The axle joins a mower's wheel to its gearbox. All positions are from its wheel end:

- 0 to 11 mm: wheel hub, 10 mm bore with flats 8 mm apart, held by an M5 screw and seated against the axle.
- 31.5 to 36.5 mm: 12 x 18 x 5 lip seal, pushed over from the wheel end.
- 37 to 42 mm: bearing, 12 mm bore, inner ring 14.9 mm across.
- 65 to 75 mm: gear with a 12.1 mm bore and flats 8.5 mm apart, dropped on from the far end; then a shim, 8 x 12 x 0.5.
- 75.95 to 82.95 mm: bearing, 8 mm bore.

Both bearings slide on. The axle needs about 0.25 mm of end play, and must pass knocks from either end to the bearings.

Loads are 150 N across the wheel end and 6 N m of torque. The outer part lives in wet grass. 100,000 a year.

Wet grass outside and a seal's lip on the surface call for stainless steel. Grade 420 is turned from bar, flatted at both ends, and ground between centres on journals and seal track.

A 14 mm collar from 42 to 65 mm does two jobs: it rests on the first bearing's inner ring and carries the gear. A step at 75.2 mm meets the shim and leaves 0.25 mm before the second bearing. Knocks both ways thus end on bearing rings.

The seal's track is 11.95 mm and the bearing's seat 11.99 mm, so the bearing passes the track untouched. The track starts with a cone of about 20 degrees, which opens the lip. The cone begins at 11.35 mm, and a free lip can be smaller than that, so a tapered fitting sleeve over the hub's seat, flush with the cone's edge, must carry the lip onto it.

150 N acts 37 mm outside the bearing: 33 MPa in the 12 mm section. The hub's flats run the full 11 mm and see just under 100 MPa at 6 N m. They are milled 7.95 mm apart, which leaves 0.05 mm of play to slide the wheel on: at 8.00 mm, the same as the wheel's, they would leave none. The M5 thread is 10 mm deep, with a drilled run-out behind it.

The part in build123d (millimetres):

```python
"""Axle. Z runs from the wheel end, at z = -70, toward the far end: add 70 to get the brief's positions."""

from math import radians, tan
from build123d import *

DRAFT = 1
LEAD_IN = 0.4
OUTPUT_GEAR_Z = (-5, 5)
BEARING_608 = (8, 22, 7, 12.5)
BEARING_6801 = (12, 21, 5, 14.9)
INNER_BEARING_Z, OUTER_BEARING_Z, END_PLAY = 5.95, -33, 0.25
JOURNAL_PLAY = 0.01
TRACK_RELIEF = 0.05  # the seal's track passes the wheel's bearing untouched
SHIM = (8, 12, 0.5)
AXLE_D, AXLE_COLLAR_D, TRACK_LEAD_IN = 12, 14, (0.3, 0.8)  # the lead-in, across and along, opens the seal's lip at 20 degrees
HUB_D, HUB_Z, AXLE_END_Z = 10, -59, -70
HUB_PLAY, WHEEL_FLATS_AF = 0.03, 7.95  # the wheel's hub, 8 across its own flats, takes these over their whole length, and bears on the track's end
END_THREAD, END_PITCH, END_THREAD_L, END_DRILL_L, END_MOUTH_D = 5, 0.8, 10, 13, 6  # for the wheel's M5 screw, with washer and locking patch
GEAR_SEAT_D = 12
FLATS_AF = 8.4
CENTRE_D = 2.5
CENTRE_DEPTH = CENTRE_D / 2 / tan(radians(30))
UP = (Align.CENTER, Align.CENTER, Align.MIN)


def lean(height, angle=DRAFT):
    return abs(height) * tan(radians(angle))


def revolved(points, x=0, mode=Mode.ADD):
    """Revolves an outline of (radius, z) or (radius, z, fillet) about the upright axis at x."""
    with BuildSketch(Plane(origin=(x, 0, 0), x_dir=(1, 0, 0), z_dir=(0, -1, 0))) as section:
        with BuildLine():
            Polyline(*[p[:2] for p in points], close=True)
        make_face()
        for r, z, radius in (p for p in points if len(p) == 3):
            fillet(section.vertices().sort_by_distance((r, z, 0))[0], radius)
    revolve(section.sketch, Axis((x, 0, 0), (0, 0, 1)), mode=mode)


COVER_SHOULDER_Z = INNER_BEARING_Z + BEARING_608[2]
AXLE_TOP_Z, AXLE_STEP_Z = COVER_SHOULDER_Z - END_PLAY - 0.2, INNER_BEARING_Z - END_PLAY - SHIM[2]
AXLE_COLLAR_Z = (OUTER_BEARING_Z + BEARING_6801[2], OUTPUT_GEAR_Z[0])
AXLE_ROUNDS = [(AXLE_D - TRACK_RELIEF, HUB_Z, OUTER_BEARING_Z), (BEARING_6801[0] - JOURNAL_PLAY, OUTER_BEARING_Z, AXLE_COLLAR_Z[0]),
               (BEARING_608[0] - JOURNAL_PLAY, AXLE_STEP_Z, AXLE_TOP_Z)]  # seal track, bearing seat, journal

hub, gear, collar = (HUB_D - HUB_PLAY) / 2, GEAR_SEAT_D / 2, AXLE_COLLAR_D / 2
track, seat, journal = (d / 2 for d, _, _ in AXLE_ROUNDS)
thread, core, mouth = END_THREAD / 2, (END_THREAD - END_PITCH) / 2, END_MOUTH_D / 2
tapped_end = [(0, END_DRILL_L + lean(core, 20)), (core, END_DRILL_L), (core, END_THREAD_L), (thread, END_THREAD_L), (thread, lean(mouth - thread, 60)), (mouth, 0)]
with BuildPart() as axle:
    revolved([*[(r, AXLE_END_Z + depth) for r, depth in tapped_end], (hub - LEAD_IN, AXLE_END_Z), (hub, AXLE_END_Z + LEAD_IN), (hub, HUB_Z),
              (track - TRACK_LEAD_IN[0], HUB_Z), (track, HUB_Z + TRACK_LEAD_IN[1]), (track, OUTER_BEARING_Z), (seat, OUTER_BEARING_Z),
              (seat, AXLE_COLLAR_Z[0]), (collar, AXLE_COLLAR_Z[0]), (collar, AXLE_COLLAR_Z[1]),
              (gear, AXLE_COLLAR_Z[1]), (gear, AXLE_STEP_Z - 0.3), (gear - 0.3, AXLE_STEP_Z), (journal, AXLE_STEP_Z),
              (journal, AXLE_TOP_Z - LEAD_IN), (journal - LEAD_IN, AXLE_TOP_Z), (CENTRE_D / 2, AXLE_TOP_Z), (0, AXLE_TOP_Z - CENTRE_DEPTH)])
    for across, z0, z1 in ((FLATS_AF, AXLE_COLLAR_Z[1], AXLE_STEP_Z), (WHEEL_FLATS_AF, AXLE_END_Z, HUB_Z)):
        with Locations(*[(side * (across + AXLE_D) / 2, 0, z0) for side in (1, -1)]):
            Box(AXLE_D, AXLE_D, z1 - z0, align=UP, mode=Mode.SUBTRACT)

result = axle.part
```
